- Bottom of an electrics cabinet. It also lets in all the cooling air, which two fans higher up draw out (300 m³/h each in free air).
- Clear space between the cabinet's sheets: 232 x 833 mm. The datum is its front left corner, x to the right and y to the rear.
- A 40 mm frame tube lies on the floor along x = 0 to 40. Two more cross it at y = 79 to 119 and 724 to 764.
- Two levelling feet with M12 stems pass through at x = 116, y = 99 and 744.
- Two filter mats in frames, 160 x 208 x 10 mm, lie on top; each is held by two M4 studs 186 mm apart.
- Below is a mopped kitchen floor, 70 mm down. Fingers must not get in.
- Yearly need: 300.

Air area is the main task. Each filter gets twelve slots of 140 x 8 mm, which makes about 265 cm² for the two. Even at the fans' free flow of 600 m³/h the air would pass at 0.167 / 0.0265 = 6.3 m/s, and the filters will keep it below that. Slots 8 mm wide stop a finger.

The slots stand 14 mm apart, so 6 mm bars remain. The field is 162 mm long and fits between the filter's studs, with 10 mm of frame resting on the sheet at each side. Both filters sit 20 mm right of the middle, clear of the frame tube, at y = 359 and 599 between the cross tubes.

The feet's loads go into the frame, so 1 mm stainless 304 is enough, laser-cut flat with no folds. The stems pass through 14 mm holes, which leaves them 1 mm of play all round.

The part in CadQuery (millimetres):

```python
"""Right floor. x = 0 is the middle of its width and y = 0 lies 1 mm in front of its front edge: from the brief's corner, x is 116 more and y is 1 less. z = 0 is its underside."""

import cadquery as cq

SKIN = 1  # cabinet sheet
EDGE_BREAK = 0.2  # brushed on the cut edges that a hand meets, after cutting
RIGHT = 520
BAY = 286
DEPTH = 835
RIGHT_WIDTH = RIGHT - BAY - 2 * SKIN
INLET_Y, INLET_SLOTS, INLET_PITCH = (360, 600), 12, 14  # air inlets in the right floor
MAT_STUDS = (0, 186)
TUBE = 40
BEARER_Y = (100, 745)
FOOT_STEM = 12


def grid(pitch, at=(0, 0)):
    """The two or four holes of a pattern."""
    return sorted({(at[0] + u * pitch[0] / 2, at[1] + v * pitch[1] / 2) for u in (-1, 1) for v in (-1, 1)})


MATS_AT = [(TUBE / 2, y) for y in INLET_Y]  # on the right floor

broken = True

inlets = [(x, y + (i - (INLET_SLOTS - 1) / 2) * INLET_PITCH) for x, y in MATS_AT for i in range(INLET_SLOTS)]

floor = (
    cq.Workplane("XY")
    .moveTo(0, DEPTH / 2)
    .rect(RIGHT_WIDTH, DEPTH - 2 * SKIN)
    .pushPoints(inlets)
    .slot2D(140, 8)
    .extrude(SKIN)
)
if broken:
    floor = floor.faces("|Z").edges().chamfer(EDGE_BREAK)

# Round holes are left unbroken: studs and the stems of the feet stand in them.
floor = (
    floor.faces(">Z")
    .workplane(origin=(0, 0, SKIN))
    .pushPoints([(0, y) for y in BEARER_Y])
    .hole(FOOT_STEM + 2)
    .faces(">Z")
    .workplane(origin=(0, 0, SKIN))
    .pushPoints([point for at in MATS_AT for point in grid(MAT_STUDS, at)])
    .hole(4)  # clinch studs
)

result = floor
```
